This part closes the top, sides and rear of a rack panel's tray, comes off with a screwdriver and earths itself when shut. From the panel's centre, front and underside: it enters from behind under a lip whose underside is at 42.15 and which reaches back to 13, stops against the face at 1.5, and runs on two rails with tops at 40.75 and outer faces at ±218.6; it passes over terminal blocks 27.5 high and must meet six earthing fingers, which press backwards at depth 4 and height 36, at x ±72, ±104 and ±136. Behind, it is held on a shelf at height 10 by M4 screws at x ±20, depth 83, while cables 8 thick lie on that shelf from x -33 and from x 49 outwards. It may weigh 0.4 kg and be 450 wide; the yearly need is 20,000.

Galvanised steel 0.8 thick brings the cover to about 0.34 kg; 1.0 would pass the limit. It is pierced and blanked in a compound die, folded on a brake and powder coated, with bare metal where it earths.

The top lies at 41.7, which leaves 0.45 under the lip for the coat and for sliding. The skirts are 440 apart outside and clear the rails by 0.6 a side. A front flange 400 wide hangs down to height 30. That is low enough to back the earthing fingers and still 2.5 above the terminal blocks as the cover slides.

The rear wall stops 10 above the shelf, so 8 mm cables pass under it and the cover draws off along them. Only a foot 64 wide comes down to the shelf, 1 clear of the nearest cable. Its two screw slots, 6 x 4.5, are long in the direction of sliding, so the cover can meet the face before it is screwed down.

The model, in OpenSCAD:

```openscad
// Cover.

$fn = 96;

HEIGHT = 43.65;
SHEET = 1.5;
BODY_W = 440;
RISER_Y = 68.5;
SHELF_Z = 10;
NOTCH_R = 1;
COVER_SCREWS = [for (x = [-20, 20]) [x, 83]];  // on toothed washers, they hold and earth the cover
COVER_T = 0.8;
COVER_R = 0.8;
COVER_Y = 77;
COVER_Z = HEIGHT - SHEET - 0.45;
SKIRT_Z = 1.5;
SKIRT_STEP_Z = 9;
CORNER_R = 2;
COVER_RELIEF = 2.4;
// the front flange passes over the terminal blocks, and meets the shields' fingers
FLANGE_W = 400;
FLANGE_Y = 4;
FLANGE_Z = 30;
// the rear wall has a foot on the shelf, between two cable notches
COVER_FOOT_W = 64;
COVER_FOOT_Y = 89;
CABLE_GAP = 10;
FOOT_SLOT_L = 6;
FOOT_SLOT_W = 4.5;
SKIRT = [
    [FLANGE_Y + COVER_RELIEF, COVER_Z], [FLANGE_Y + COVER_RELIEF, COVER_Z - COVER_RELIEF],
    [SHEET, COVER_Z - COVER_RELIEF], [SHEET, SKIRT_Z, CORNER_R],
    [RISER_Y, SKIRT_Z, CORNER_R], [RISER_Y, SKIRT_STEP_Z, NOTCH_R],
    [COVER_Y, SKIRT_STEP_Z, CORNER_R], [COVER_Y, COVER_Z - COVER_RELIEF],
    [COVER_Y - COVER_RELIEF, COVER_Z - COVER_RELIEF], [COVER_Y - COVER_RELIEF, COVER_Z],
];
eps = 0.01;

x = BODY_W / 2;         // the outer side
y = COVER_Y - COVER_T;  // the rear wall's inside
z = COVER_Z - COVER_T;  // the top's underside
outer_r = COVER_R + COVER_T;

function direction(from, to) =
    let (d = [to[0] - from[0], to[1] - from[1]]) d / norm(d);

// The points of a square corner c between its neighbours a and b.
function corner(a, c, b) =
    len(c) < 3 ? [c] :
    let (
        r = c[2],
        p = direction(c, a),
        q = direction(c, b),
        centre = [c[0], c[1]] + r * (p + q),
        steps = $fn / 4
    )
    [for (i = [0:steps]) let (t = 90 * i / steps) centre - r * (q * cos(t) + p * sin(t))];

// A face through corners [u, v] or [u, v, radius].
module outline(corners) {
    n = len(corners);
    polygon([
        for (i = [0:n - 1])
            each corner(corners[(i + n - 1) % n], corners[i], corners[(i + 1) % n])
    ]);
}

// Extrudes a (y, z) profile along x, about the middle.
module across(width) {
    rotate([90, 0, 90])
        linear_extrude(width, center = true)
            children();
}

// Extrudes an (x, z) profile from y = 0 to the given depth.
module back(depth) {
    translate([0, depth, 0])
        rotate([90, 0, 0])
            linear_extrude(depth)
                children();
}

module top() {
    intersection() {
        back(COVER_Y + 1)
            outline([
                [-x, 0], [-x + COVER_T, 0], [-x + COVER_T, z, COVER_R], [x - COVER_T, z, COVER_R],
                [x - COVER_T, 0], [x, 0], [x, COVER_Z, outer_r], [-x, COVER_Z, outer_r],
            ]);
        across(BODY_W + 2)
            outline(SKIRT);
    }
}

module flange() {
    intersection() {
        across(FLANGE_W + 2)
            outline([
                [FLANGE_Y, FLANGE_Z], [FLANGE_Y + COVER_T, FLANGE_Z], [FLANGE_Y + COVER_T, z, COVER_R],
                [FLANGE_Y + COVER_RELIEF + eps, z], [FLANGE_Y + COVER_RELIEF + eps, COVER_Z],
                [FLANGE_Y, COVER_Z, outer_r],
            ]);
        back(FLANGE_Y + COVER_RELIEF + 1)
            outline([
                [-FLANGE_W / 2, FLANGE_Z, CORNER_R], [FLANGE_W / 2, FLANGE_Z, CORNER_R],
                [FLANGE_W / 2, COVER_Z + 1], [-FLANGE_W / 2, COVER_Z + 1],
            ]);
    }
}

module wall() {
    across(BODY_W - 2 * COVER_RELIEF)
        outline([
            [y, SHELF_Z + CABLE_GAP], [COVER_Y, SHELF_Z + CABLE_GAP], [COVER_Y, COVER_Z, outer_r],
            [COVER_Y - COVER_RELIEF - eps, COVER_Z], [COVER_Y - COVER_RELIEF - eps, z], [y, z, COVER_R],
        ]);
}

module foot() {
    intersection() {
        across(COVER_FOOT_W + 2)
            outline([
                [y, SHELF_Z + CABLE_GAP + eps], [y, SHELF_Z, outer_r], [COVER_FOOT_Y, SHELF_Z],
                [COVER_FOOT_Y, SHELF_Z + COVER_T], [COVER_Y, SHELF_Z + COVER_T, COVER_R],
                [COVER_Y, SHELF_Z + CABLE_GAP + eps],
            ]);
        translate([0, 0, SHELF_Z - 1])
            linear_extrude(CABLE_GAP + 2)
                outline([
                    [-COVER_FOOT_W / 2, y - 1], [COVER_FOOT_W / 2, y - 1],
                    [COVER_FOOT_W / 2, COVER_FOOT_Y, CORNER_R], [-COVER_FOOT_W / 2, COVER_FOOT_Y, CORNER_R],
                ]);
    }
}

module slots() {
    for (p = COVER_SCREWS)
        translate([p[0], p[1], SHELF_Z - eps])
            linear_extrude(COVER_T + 2 * eps)
                hull()
                    for (side = [-1, 1])
                        translate([0, side * (FOOT_SLOT_L - FOOT_SLOT_W) / 2])
                            circle(d = FOOT_SLOT_W);
}

difference() {
    union() {
        top();
        flange();
        wall();
        foot();
    }
    slots();
}
```
